- Fixed half of the joint at which a drone's rear boom comes off for transport.
- Datum: rear face of the wing fairing, 32 in diameter; z runs aft.
- Front boom: carbon tube 25 × 23, bonded in; it ends at z 38 and has a hole for an M2.5 screw underneath at z 9.
- Rear spigot: its flange seats at z 64. Its pilot, 23.96 in diameter, reaches 14 forward of that.
- Clocking dowel: 2.5, at 14.5 radius on top, 10 proud of the flange.
- Collar: 40 outside, thread M36 × 1.5, pulls the flange home.
- Round connector body, 18.9 across with a 2.9 wide key, its face at z 49.5.
- Load: 55 N at 142 behind the flange and 30 N at 476, together 22 N m.
- Opened at every trip, in dust. 120 a year.

The main fits are round and share one axis, so this is a lathe part. I take 7075, whose hardness suits a thread that is worked at every trip, and anodise it.

The front end is a 31 mm sleeve with a 25.1 mm bore, 38 mm deep, which leaves 0.05 mm of glue round the tube. An M2.5 screw pins the bond. Bending at the tube's end, 26 mm ahead of the flange, is 24,300/1,668 mm³ = 15 MPa, so the glue length governs and not the wall.

Aft of the tube's seat the bore steps to 19 mm for the connector, with a keyway, and then to 24 mm for the spigot's pilot. The M36 thread covers the last 15 mm, behind a relief groove.

The dowel's hole is 2.6 mm wide and 11 mm deep, with a countersunk mouth. It lies in the wall between pilot bore and thread, with 1.2 mm of metal inside it and 1 mm to the thread's root.

The part in CadQuery (millimetres):

```python
"""Coupling socket."""

import cadquery as cq

BOND = 0.05
PLAY = 0.3
BOOM_D = 25
SEAT_D = BOOM_D + 2 * BOND
PIN_SCREW = 2.5
SLEEVE_D = 31
SOCKET_L = 64
SOCKET_SEAT = 38
THREAD_D = 36
THREAD_FROM = 49
RELIEF = 3
PILOT_D = 24
PILOT_L = 14
PLUG_D = 19
KEY_R = 14.5
KEY_D = 2.5
KEY_PROUD = 10
KEYWAY_W = 3
KEYWAY_TO = 10.7
COLLAR_D = 40
THREAD_ROOT = 33.6
SOCKET_PIN = 9


def keyway(z0, z1):
    """The keyway of a coupling half."""
    x0 = PLUG_D / 2 - 1
    return cq.Workplane("XY", origin=(x0, 0, z0)).box(KEYWAY_TO - x0, KEYWAY_W, z1 - z0, centered=(False, True, False))


sleeve, thread, root = SLEEVE_D / 2, THREAD_D / 2, THREAD_ROOT / 2
socket = (
    cq.Workplane("XZ")
    .polyline([(SEAT_D / 2 + 0.5, 0), (sleeve - 0.5, 0), (sleeve, 0.5), (sleeve, SOCKET_SEAT - 4), (COLLAR_D / 2 - 1, SOCKET_SEAT),
               (COLLAR_D / 2 - 1, THREAD_FROM - RELIEF), (root, THREAD_FROM - RELIEF), (root, THREAD_FROM), (thread, THREAD_FROM),
               (thread, SOCKET_L - 1), (thread - 1, SOCKET_L), (PILOT_D / 2 + 0.5, SOCKET_L), (PILOT_D / 2, SOCKET_L - 0.5),
               (PILOT_D / 2, SOCKET_L - PILOT_L - 0.5), (PLUG_D / 2, SOCKET_L - PILOT_L - 0.5), (PLUG_D / 2, SOCKET_SEAT),
               (SEAT_D / 2, SOCKET_SEAT), (SEAT_D / 2, 0.5)])
    .close()
    .revolve(360, (0, 0, 0), (0, 1, 0))
)

# takes the dowel that clocks the boom
socket = (
    socket.copyWorkplane(cq.Workplane("XY", origin=(0, 0, SOCKET_L)))
    .pushPoints([(KEY_R, 0)])
    .cskHole(KEY_D + 2 * BOND, KEY_D + 2 * PLAY, 90, depth=KEY_PROUD + 1)
)

pin_hole = cq.Workplane("YZ", origin=(0, 0, SOCKET_PIN)).circle(PIN_SCREW / 2).extrude(-20)
result = socket.cut(pin_hole).cut(keyway(SOCKET_SEAT, SOCKET_L - PILOT_L))
```
